The display of a car radio must be evenly lit from behind, in a face too thin for lamps behind the glass. Lamps stand on the circuit board beyond the two short ends of this part instead.

- The glass is 78 x 16.5 mm. Its rear side is to be held 3.2 mm in front of the board, and its pins pass close along the upper long edge.
- A matt film, 76 x 14.5 x 0.2 mm, lies directly behind the glass and must not slip.
- The board is 1.6 mm thick. It has two holes of 2.2 mm, 36 mm to the left and right of the display's middle.
- Light enters at both ends and must leave toward the glass, as evenly as possible over the length.
- The parked car reaches 80 °C.
- Yearly need: 200,000.

Light has to travel up to 39 mm from either end and then turn through a right angle. Clear acrylic carries it with little loss and stands 80 °C. It is moulded in a polished tool, with the gate on the lower long edge, away from the lamps and the pins.

The block fills the space between board and glass, 78 x 16.5 x 3.2 mm, so it also carries the glass. In its rear face are 27 V-shaped grooves across the width, 2.5 mm apart, with 45 degree flanks that turn light travelling lengthwise to the front. Near the lamps there is plenty of light, so the grooves there are only 0.24 mm deep. They grow to 0.5 mm in the middle, where less light arrives. How even this is must be seen on samples.

A pocket 0.2 mm deep, 0.1 mm larger than the film on each side, keeps the film in place and flush under the glass. Two pegs, as long as the board is thick, locate the guide in its holes. The left one is round, 2 mm across. Two of these would jam in a hot car: from 20 to 80 °C acrylic grows by about 0.00007 per degree and the board by 0.000015, which over the 72 mm between the pegs makes 72 x 0.000055 x 60 = 0.24 mm, and the holes would leave only 0.2 mm. So the right peg is oblong, 2 mm across the guide but only 1.2 mm along its length. Its round ends, of 0.6 mm radius, lie 0.4 mm off its middle, so in its hole it can move √((1.1 - 0.6)² - 0.4²) = 0.3 mm lengthwise. With the round peg's 0.1 mm that leaves 0.4 mm.

CAD program (FreeCAD, mm):

```python
"""Light guide. Origin: the middle of the case's front; x to the right, y up, z toward the driver. The display's middle lies at LCD, the board between the two heights PANEL_Z."""

import math

import FreeCAD as App
import Part
from FreeCAD import Vector

PLAY = 0.2
PANEL_Z = (9.6, 11.2)
LCD = (9, -6)
LCD_SIZE = (78, 16.5)
LCD_Z = (14.4, 17.2)
GUIDE_PEGS, DIFFUSER_SIZE, DIFFUSER_T, PRISM_PITCH = [(LCD[0] + dx, LCD[1]) for dx in (-36, 36)], (76, 14.5), 0.2, 2.5


def prism(points, direction):
    return Part.Face(Part.makePolygon(points + points[:1])).extrude(direction)


def tapered_oblong(w, h, t, taper, r=0.5):
    """Rounded block, centred on the origin, that narrows upward by taper degrees."""
    inset = t * math.tan(math.radians(taper))
    a, b = w / 2, h / 2
    cx, cy = a - r, b - r
    along = prism(
        [Vector(-a, -cy, 0), Vector(a, -cy, 0), Vector(a - inset, -cy, t), Vector(inset - a, -cy, t)],
        Vector(0, 2 * cy, 0),
    )
    across = prism(
        [Vector(-cx, -b, 0), Vector(-cx, b, 0), Vector(-cx, b - inset, t), Vector(-cx, inset - b, t)],
        Vector(2 * cx, 0, 0),
    )
    corners = []
    for angle, sx, sy in ((0, 1, 1), (90, -1, 1), (180, -1, -1), (270, 1, -1)):
        corner = Part.makeCone(r, r - inset, t, Vector(0, 0, 0), Vector(0, 0, 1), 90)
        corner.Placement = App.Placement(Vector(sx * cx, sy * cy, 0), App.Rotation(Vector(0, 0, 1), angle))
        corners.append(corner)
    return along.multiFuse([across] + corners).removeSplitter()


def slot(x, y, z, length, width, height):
    """Upright slot-shaped peg, long in y."""
    r, d = width / 2, (length - width) / 2
    p1, p2 = Vector(x + r, y - d, z), Vector(x + r, y + d, z)
    p3, p4 = Vector(x - r, y + d, z), Vector(x - r, y - d, z)
    edges = [
        Part.LineSegment(p1, p2).toShape(),
        Part.Arc(p2, Vector(x, y + d + r, z), p3).toShape(),
        Part.LineSegment(p3, p4).toShape(),
        Part.Arc(p4, Vector(x, y - d - r, z), p1).toShape(),
    ]
    return Part.Face(Part.Wire(edges)).extrude(Vector(0, 0, height))


back, last = PANEL_Z[1], 13

part = tapered_oblong(LCD_SIZE[0], LCD_SIZE[1], LCD_Z[0] - back, taper=1)
part.translate(Vector(LCD[0], LCD[1], back))

width, height = DIFFUSER_SIZE[0] + PLAY, DIFFUSER_SIZE[1] + PLAY
diffuser = Part.makeBox(
    width, height, DIFFUSER_T, Vector(LCD[0] - width / 2, LCD[1] - height / 2, LCD_Z[0] - DIFFUSER_T)
)
upright = [e for e in diffuser.Edges if abs(e.tangentAt(e.FirstParameter).z) > 0.9]
diffuser = diffuser.makeFillet(0.5, upright)

pegs = [
    Part.makeCylinder(2 / 2, back - PANEL_Z[0], Vector(*GUIDE_PEGS[0], PANEL_Z[0])),
    # narrow along the guide, which outgrows the board in a hot car
    slot(*GUIDE_PEGS[1], PANEL_Z[0], 2, 1.2, back - PANEL_Z[0]),
]

prisms = []
reach = (LCD_SIZE[1] - 2) / 2
for k in range(-last, last + 1):
    x, deep = LCD[0] + k * PRISM_PITCH, 0.5 - 0.02 * abs(k)
    y = LCD[1] - reach
    prisms.append(
        prism(
            [Vector(x - deep, y, back), Vector(x + deep, y, back), Vector(x, y, back + deep)],
            Vector(0, 2 * reach, 0),
        )
    )

result = part.cut(diffuser).multiFuse(pegs).removeSplitter().cut(prisms)
Part.show(result)
```
